A phone clamp on a mast is turned by hand and then locked. This part is what the fingers turn.

It sits on the front of the mast's blade, which is 3.4 mm thick and 34 mm wide, with a 6.4 mm hole. Behind the blade, an M6 nut is fixed in the clamp, from 3 to 6 mm beyond the blade's rear face. The bolt is a stock M6 x 12 with a hexagon head, 10 mm across flats and 4 high. It must fill the nut but not stand out beyond it, because a lead screw passes close behind.

Fingers give about 0.3 N m, which pulls the bolt with some 250 N. Teenagers use it several times a lesson, indoors. We need 300 a year.

The bolt's length sets the main size. From 12 mm, the blade takes 3.4 and the way to the nut's far side 6, which leaves 2.6 mm for the floor under the bolt's head. The bolt then ends level with the nut.

The head drops into a hexagonal pocket, 10.3 mm across flats, and is bonded there. The flats carry the torque, so the glue only keeps the bolt from falling out. The pocket is 5.8 mm deep, and the head stays 1.8 mm below the rim.

A diameter of 22 mm turns 0.3 N m into about 14 N for each of two fingers. Twelve shallow flutes, 0.7 mm deep, give grip without sharp edges, and the front rim is rounded to 1 mm. Sintered PA12 is tough enough for the 250 N under the head, and forms pocket and flutes without a mould.

The model, in build123d:

```python
"""Swivel knob. Origin on the blade's front face, on the axis of its hole; z points forward, away from the blade."""

from build123d import *

ON = (Align.CENTER, Align.CENTER, Align.MIN)
SWIVEL_HOLE = 6.4
SWIVEL_KNOB_D, SWIVEL_KNOB_T, SWIVEL_KNOB_FLOOR = 22, 8.4, 2.6


def fluted_knob(d, height, flutes, depth):
    with BuildPart() as knob:
        Cylinder(d / 2, height, align=ON)
        fillet(knob.edges().sort_by(Axis.Z)[-1], 1)
        with PolarLocations(d / 2 + d / 7 - depth, flutes):
            Cylinder(d / 7, height, align=ON, mode=Mode.SUBTRACT)
    return knob.part


with BuildPart() as knob:
    add(fluted_knob(SWIVEL_KNOB_D, SWIVEL_KNOB_T, 12, 0.7))
    with BuildSketch(Plane.XY.offset(SWIVEL_KNOB_FLOOR)):  # the head of an M6 bolt is bonded in
        RegularPolygon(5.15, 6, major_radius=False)
    extrude(amount=SWIVEL_KNOB_T, mode=Mode.SUBTRACT)
    Hole(SWIVEL_HOLE / 2)

result = knob.part
```
